- Closes the underside of a drone's motor controller, against rain and spray.
- Datum: middle of the case's rim, x along the arm, z up. The rim is 148 x 62 mm with 5 mm corners, and flat.
- Four 3.5 x 16 mm tapping screws at x = 52 and -64, y = ±37 clamp case and lid together onto a support. They pass 4 mm of case first and need at least 9 mm in the support.
- Four leads come up into the case at x = -7: two of 6.5 mm at y = -10 and -1, one of 4 mm at y = 7.5, one of 2 mm at y = 15. They are soldered before the lid goes on, and have no plugs at that point.
- Joints are bedded in silicone.
- 80,000 a year.

The screws leave 16 - 4 - 9 = 3 mm for this piece, and it carries nothing but their clamping force. A flat plate 2.5 mm thick does it.

I mould it in PA6-GF30. It doesn't conduct, so a chafed lead cannot short against it, and the glass keeps a long flat plate from creeping away from its seal. The mould is a plain two-part tool.

The outline follows the rim and adds four ears under the case's own, with 3.8 mm holes. One window, 12 x 34 mm, takes all four leads; the lid threads over them and silicone then fills the gaps. Separate holes would fit closer, but would make threading slow. Its corners are rounded to 3 mm.

The part in FreeCAD (millimetres):

```python
"""Controller lid."""

import math

import FreeCAD as App
import Part
from FreeCAD import Vector

DRAFT = 1
ESC_L = 148
ESC_W = 62
ESC_EARS = [(x, y) for x in (52, -64) for y in (37, -37)]


def tan(a):
    return math.tan(math.radians(a))


def rect(x0, x1, y0, y1, r, z=0):
    """A closed wire around a rectangle with corner radius r, at height z."""
    m = r * (1 - math.sqrt(0.5))
    corners = [
        (Vector(x0, y0 + r, z), Vector(x0 + m, y0 + m, z), Vector(x0 + r, y0, z)),
        (Vector(x1 - r, y0, z), Vector(x1 - m, y0 + m, z), Vector(x1, y0 + r, z)),
        (Vector(x1, y1 - r, z), Vector(x1 - m, y1 - m, z), Vector(x1 - r, y1, z)),
        (Vector(x0 + r, y1, z), Vector(x0 + m, y1 - m, z), Vector(x0, y1 - r, z)),
    ]
    edges = []
    for here, there in zip(corners, corners[1:] + corners[:1]):
        edges.append(Part.Arc(*here).toShape())
        edges.append(Part.LineSegment(here[-1], there[0]).toShape())
    return Part.Wire(edges)


def plate(length, width, r, z0, z1, at=(0, 0)):
    """A rounded plate from z0, where it has its true size, to z1; it narrows by the draft."""
    x, y = at
    sections = []
    for z in (z0, z1):
        inset = abs(z - z0) * tan(DRAFT)
        a, b = length / 2 - inset, width / 2 - inset
        sections.append(rect(x - a, x + a, y - b, y + b, r - inset, z))
    return Part.makeLoft(sections, True, True)


LID_T = 2.5

lid = plate(ESC_L, ESC_W, 5, 0, -LID_T)
ears = [plate(10, 14, 4.5, 0, -LID_T, (x, y * 35 / 37)) for x, y in ESC_EARS]
lid = lid.multiFuse(ears).removeSplitter()

for x, y in ESC_EARS:
    lid = lid.cut(Part.makeCylinder(3.8 / 2, LID_T + 2, Vector(x, y, -LID_T - 1)))

window = Part.Face(rect(-13, -1, -15, 19, 3, -LID_T - 1)).extrude(Vector(0, 0, LID_T + 2))
lid = lid.cut(window)

result = lid
Part.show(result)
```
